- Last driving pinion of a servo's gear train, reduction 2.91:1. It turns on a fixed steel pin, Ø1.99 mm, that enters from below.
- Heights run upward from the gear beneath it. A bush ends the space at 7.3 mm.
- Driven wheel: brass, 32 teeth, module 0.5, 25°, shift -0.1, no backlash allowance of its own; 0.05 to 4.75 mm high, axis 10.8 mm away.
- Driving wheel, fixed to this part: steel, bore 4.3 mm, 5.05 to 7.05 mm high.
- At stall it receives 0.52 N·m, and 171 N reaches the brass teeth. About 180 rpm at full speed.
- Greased, -20 to +60 °C.
- 150,000 a year.

The ratio and the 32-tooth wheel give 11 teeth. Each of them works nearly three times as often as a wheel tooth, so the pinion is case-hardened 16MnCr5, hobbed from a turned blank.

A shift of +0.2 fits the 10.8 mm centres and thickens the roots. The mesh's 0.06 mm of backlash is all taken off these steel teeth, since the brass ones can spare nothing. The root circle leaves 1.2 mm of steel round the bore.

The teeth are 5 mm long, so the upper wheel rests on their ends 0.3 mm above the brass one. A spigot of 4.33 mm, ground after hardening, presses 0.03 mm tight into that wheel. The bore is 2.02 mm, reamed before hardening, with a 0.3 mm lead-in at the toothed end for the pin. Overall length is 7.1 mm, which leaves 0.2 mm of end play.

CAD program (build123d, mm):

```python
"""Third pinion, drawn upside down: z = 0 is the end of the teeth that the upper wheel rests on, 5.05 mm high in the servo, and the spigot hangs below it."""

import math
from typing import NamedTuple
from build123d import *

HANGING = (Align.CENTER, Align.CENTER, Align.MAX)
LEAD_IN = 0.3
EDGE_BREAK = 0.1
PRESS = 0.03


class Gear(NamedTuple):
    module: float
    teeth: int
    shift: float
    tip_d: float
    width: float
    thinning: float  # off the teeth; that of two gears together is the backlash of their mesh
    pressure_angle: float = 20

    @property
    def pitch_r(self):
        return self.module * self.teeth / 2

    @property
    def shifted_r(self):
        return self.pitch_r + self.module * self.shift

    @property
    def root_r(self):
        return self.shifted_r - 1.25 * self.module


PINION_3 = Gear(0.5, 11, 0.2, 6.66, 5, 0.06, 25)
WHEEL_BORE_3 = 4.3
SPIGOT_3 = 2.1
GEAR_BORE = 2.02


def polar(r, angle):
    return r * math.cos(angle), r * math.sin(angle)


def gear_outline(gear):
    """Involute teeth with round roots, the first of them on +x."""
    alpha = math.radians(gear.pressure_angle)
    base_r, tip_r = gear.pitch_r * math.cos(alpha), gear.tip_d / 2
    thickness = gear.module * (math.pi / 2 + 2 * gear.shift * math.tan(alpha)) - gear.thinning
    start_r = max(base_r, gear.root_r + 0.4 * gear.module)

    def flank(r, side, turn):
        roll = math.acos(min(base_r / r, 1))
        half = thickness / (2 * gear.pitch_r) + math.tan(alpha) - alpha - math.tan(roll) + roll
        return polar(r, turn + side * half)

    radii = [start_r + (tip_r - start_r) * part for part in (0, 0.1, 0.3, 0.6, 1)]
    step = 2 * math.pi / gear.teeth
    with BuildSketch() as outline:
        with BuildLine():
            for tooth in range(gear.teeth):
                turn = tooth * step
                for side in (-1, 1):
                    Spline([flank(r, side, turn) for r in radii])
                RadiusArc(flank(tip_r, -1, turn), flank(tip_r, 1, turn), -tip_r)
                ThreePointArc(flank(start_r, 1, turn), polar(gear.root_r, turn + step / 2), flank(start_r, -1, turn + step))
        make_face()
    return outline.sketch


def rims(part, diameter, *heights):
    """The round edges of this diameter at these heights."""
    return [e for e in part.edges().filter_by(GeomType.CIRCLE)
            if abs(e.radius - diameter / 2) < 1e-4 and any(abs(e.arc_center.Z - z) < 1e-4 for z in heights)]


gear = PINION_3
wheel_bore = WHEEL_BORE_3
spigot_l = SPIGOT_3
mouth_z = PINION_3.width
lead_in = LEAD_IN

with BuildPart() as part:
    with BuildSketch():
        add(gear_outline(gear))
    extrude(amount=gear.width)
    Cylinder((wheel_bore + PRESS) / 2, spigot_l, align=HANGING)
    Hole(GEAR_BORE / 2)
    chamfer(rims(part, wheel_bore + PRESS, -spigot_l), EDGE_BREAK)
    chamfer(rims(part, GEAR_BORE, mouth_z), lead_in)

result = part.part
```
